A car alternator has no fan but what its rotor carries. This one goes on the rotor's rear pole and throws air outward over the stator's end turns.

It lies on the pole's flat steel back, round a central boss 42 across and 1 high. Six valleys between the pole's claws, at 42° and every 60° on, cut into that back from the rim to radius 30, and leave nothing there to fasten to. The rotor is pushed through a 95.2 mm stator bore with the fan in place. Two insulated leads lie in channels under it, at 42° and 222°, and come up inside radius 21. Resin is later poured over them on the fan: a round-ended band 7.5 wide on radius 23.2, from 15° before to 48° after each lead, with a pool 9.5 across that bulges out to radius 30.5 at most, 13° after the lead. Whatever holds the fan must stay clear of that resin.

Speed is 12,000 rpm for the car's life, with short bursts to 18,000. Drivers must not hear a single-tone whistle. Road salt and damp reach it. 100,000 a year.

One pressing does the job: 1.2 mm zinc-coated S355 strip, with each blade folded up out of the gap beside it. At 91.5 across it passes the stator with nearly 2 mm a side.

Eleven curved blades, 8.5 high and 17.5 along the chord, stand at pitches from 28° to 43°, which spreads the noise over many tones. Beads run from the base through each fold and stiffen the blade's root. Round-ended slots, 2.6 wide, relieve the inner ends of the folds. The stress peaks there, at an estimated 235 MPa at 12,000 rpm. A burst to 18,000 would yield these spots locally, so repeated bursts need testing.

The 42.2 hole centres the fan on the boss and lets the leads up. Four projection welds on radius 28.5 hold it, 17° before and 49.5° after each lead, just clear of the resin. Each leaves a shallow flat and a dimple.

The part in CadQuery (millimetres):

```python
"""Rear fan."""

import cadquery as cq
from math import cos, degrees, radians, sin, sqrt

fan_d, fan_t, fan_bend, fan_hole_d = 91.5, 1.2, 1.2, 42.2
notch_r, notch_w, notch_angle = 24, 5, 145  # of the rear fan
blade_l, blade_h, blade_lean, blade_r, blade_corner, blade_tip = 17.5, 8.5, 26, 40, 5, 1.5
relief_slot, relief_past, gap_w, wide_gap_w, gap_corner, wing_tip = 2.6, 0.6, 11.5, 17.5, 7, 1
rib_r, rib_sink, rib_turn, rib_top, rib_run = 2.2, 0.3, 3.3, 3.6, 5
sweep_tail, hook_tail = (-4, 2), (-2.2, 2.4)
two, one = ((7, None), (12.5, None)), ((8.5, sweep_tail),)  # ribs: place along the blade, and where a tail ends
mixed, hooked = ((5.5, None), (11.5, sweep_tail)), ((5.5, None), (11.5, hook_tail))
rear_blades = {23: two, 60: one, 90: two, 118: two, 148: two, 177: mixed, 205: two, 247: one, 279: hooked, 311: mixed, 354: one}
weld_r, weld_d, weld_land, weld_pit = 28.5, 6.5, 0.15, 2.4
rear_welds = (25, 91.5, 205, 271.5)


def polar(r, angle):
    return cq.Vector(r * cos(radians(angle)), r * sin(radians(angle)), 0)


def turn(angle):
    return cq.Location((0, 0, 0), (0, 0, 1), angle)


chord = cq.Location((fan_d / 2, 0, 0), (0, 0, 1), 90 - blade_lean)
curve_centre = cq.Vector(-sqrt(blade_r**2 - blade_l**2 / 4), blade_l / 2, 0)
blade_back_r = blade_r + fan_t / 2
fold_r = blade_back_r - fan_t - fan_bend


def blade_outline(span):
    """The blade's shape from the side, drawn out across it."""
    return (
        cq.Workplane("YZ", origin=(-6, 0, 0))
        .polyline([(-2, -1), (span, -1), (span, blade_h), (0, blade_h)])
        .close()
        .extrude(12)
        .edges("|X").edges(">Z").edges(">Y").fillet(blade_corner)
        .edges("|X").edges(">Z").edges("<Y").fillet(blade_tip)
    )


def inside_fold():
    """All that lies on the hollow side of the fold, from the middle of the sheet."""
    return (
        cq.Workplane("XZ")
        .moveTo(0, fan_t / 2)
        .lineTo(fold_r, fan_t / 2)
        .tangentArcPoint((blade_r, fan_t + fan_bend), relative=False)
        .lineTo(blade_r, 2 * blade_h)
        .lineTo(0, 2 * blade_h)
        .close()
        .revolve(360, (0, 0, 0), (0, 1, 0))
        .rotate((0, 0, 0), (0, 0, 1), 180)
    )


def rib(radius, tail):
    """A round bead that runs along the base, through the fold and a little way up the blade."""
    r, z = blade_back_r + rib_sink, -rib_sink
    top, bend_top = cq.Vector(r, 0, rib_top), cq.Vector(r, 0, z + rib_turn)
    bend_foot, end = cq.Vector(r - rib_turn, 0, z), cq.Vector(r - rib_run, 0, z)
    run = [
        cq.Edge.makeLine(top, bend_top),
        cq.Edge.makeTangentArc(bend_top, cq.Vector(0, 0, -1), bend_foot),
        cq.Edge.makeLine(bend_foot, end),
    ]
    if tail:
        run.append(cq.Edge.makeTangentArc(end, cq.Vector(-1, 0, 0), end + cq.Vector(*tail, 0)))
    path = cq.Workplane(obj=cq.Wire.assembleEdges(run))
    foot = cq.Plane(run[-1].endPoint(), normal=run[-1].tangentAt(1))
    return (
        cq.Workplane(cq.Plane(top, (-1, 0, 0), (0, 0, -1)))
        .circle(radius)
        .sweep(path, transition="transformed")
        .union(cq.Workplane("XY", origin=top).sphere(radius, angle1=0, angle2=90))
        .union(cq.Workplane(foot).sphere(radius, angle1=0, angle2=90))
    )


def fan_base(blades, span, cut):
    """The flat star that lies on the pole, up to where the folds begin."""
    angles = sorted(blades)
    slot_y = span + relief_slot / 2
    slot_x = curve_centre.x + sqrt(fold_r**2 - (span - blade_l / 2)**2) - relief_past
    base = cq.Workplane().circle(fan_d / 2).extrude(fan_t).cut(cut)
    for a, b in zip(angles, angles[1:] + [angles[0] + 360]):
        w = wide_gap_w if b - a > 50 else gap_w
        gap = (
            cq.Workplane()
            .polyline([(-6, -10), (w, -10), (w, span + relief_slot), (0, span + relief_slot), (0, slot_y), (-6, slot_y)])
            .close()
            .extrude(fan_t)
            .edges("|Z").edges(">X").edges(">Y").fillet(gap_corner)
            .cut(cq.Workplane("XY", origin=curve_centre).circle(fold_r).extrude(fan_t))
            .union(cq.Workplane("XY", origin=(slot_x + 5 / 2, slot_y, 0)).slot2D(5, relief_slot).extrude(fan_t))
        )
        base = base.cut(cq.Workplane(obj=gap.val().moved(turn(a) * chord)))

    def on_wing_tip(edge):
        c = edge.Center()
        v = cq.Vector(c.x, c.y, 0)
        on_rim = v.Length > fan_d / 2 - 0.01 and abs(v.y) > 0.01
        return on_rim and all((v - polar(fan_d / 2, a)).Length > 3 for a in angles)

    return (
        base.edges("|Z").filter(on_wing_tip).fillet(wing_tip)
        .cut(cq.Workplane().circle(fan_hole_d / 2).extrude(fan_t))
    )


def fan(blades, span, cut):
    face_r = blade_back_r - fan_t
    wall = (
        cq.Workplane("XZ")
        .moveTo(fold_r - 0.1, 0)
        .lineTo(fold_r, 0)
        .tangentArcPoint((blade_back_r, fan_bend + fan_t), relative=False)
        .lineTo(blade_back_r, blade_h)
        .lineTo(face_r, blade_h)
        .lineTo(face_r, fan_t + fan_bend)
        .tangentArcPoint((fold_r, fan_t), relative=False)
        .lineTo(fold_r - 0.1, fan_t)
        .close()
        .revolve(360, (0, 0, 0), (0, 1, 0))
        .rotate((0, 0, 0), (0, 0, 1), 180)
        .translate(curve_centre)
    )
    blade = blade_outline(span).intersect(wall).val().moved(chord)
    blade = cq.Workplane(obj=blade).intersect(cq.Workplane().circle(fan_d / 2).extrude(blade_h)).val()
    ribs = [
        (turn(a) * chord * cq.Location(curve_centre) * turn(degrees((at - blade_l / 2) / blade_r)), tail)
        for a in blades
        for at, tail in blades[a]
    ]
    hollow = inside_fold()
    sheet = fan_base(blades, span, cut).val()
    sheet = sheet.fuse(*[blade.moved(turn(a)) for a in blades]).clean()
    sheet = sheet.fuse(*[rib(rib_r, tail).intersect(hollow).val().moved(place) for place, tail in ribs]).clean()
    sheet = sheet.cut(*[rib(rib_r - fan_t, tail).val().moved(place) for place, tail in ribs]).clean()
    return cq.Workplane(obj=sheet)


notch = (
    cq.Workplane("XY", origin=(notch_r - notch_w, 0, 0))
    .slot2D(2 * notch_w, notch_w)
    .extrude(fan_t)
    .rotate((0, 0, 0), (0, 0, 1), notch_angle)
)
stamping = fan(rear_blades, blade_l, notch)

welds = [polar(weld_r, a) for a in rear_welds]
lands = (
    cq.Workplane("XY", origin=(0, 0, fan_t - weld_land))
    .pushPoints(welds)
    .circle(weld_d / 2)
    .extrude(2 * weld_land)
)
pit = cq.Solid.makeCone(weld_pit / 4, weld_pit / 2, 0.8, cq.Vector(0, 0, fan_t - 0.8 / 2))
pits = cq.Workplane().pushPoints(welds).eachpoint(lambda loc: pit.moved(loc), True)

result = stamping.cut(lands).cut(pits)
```
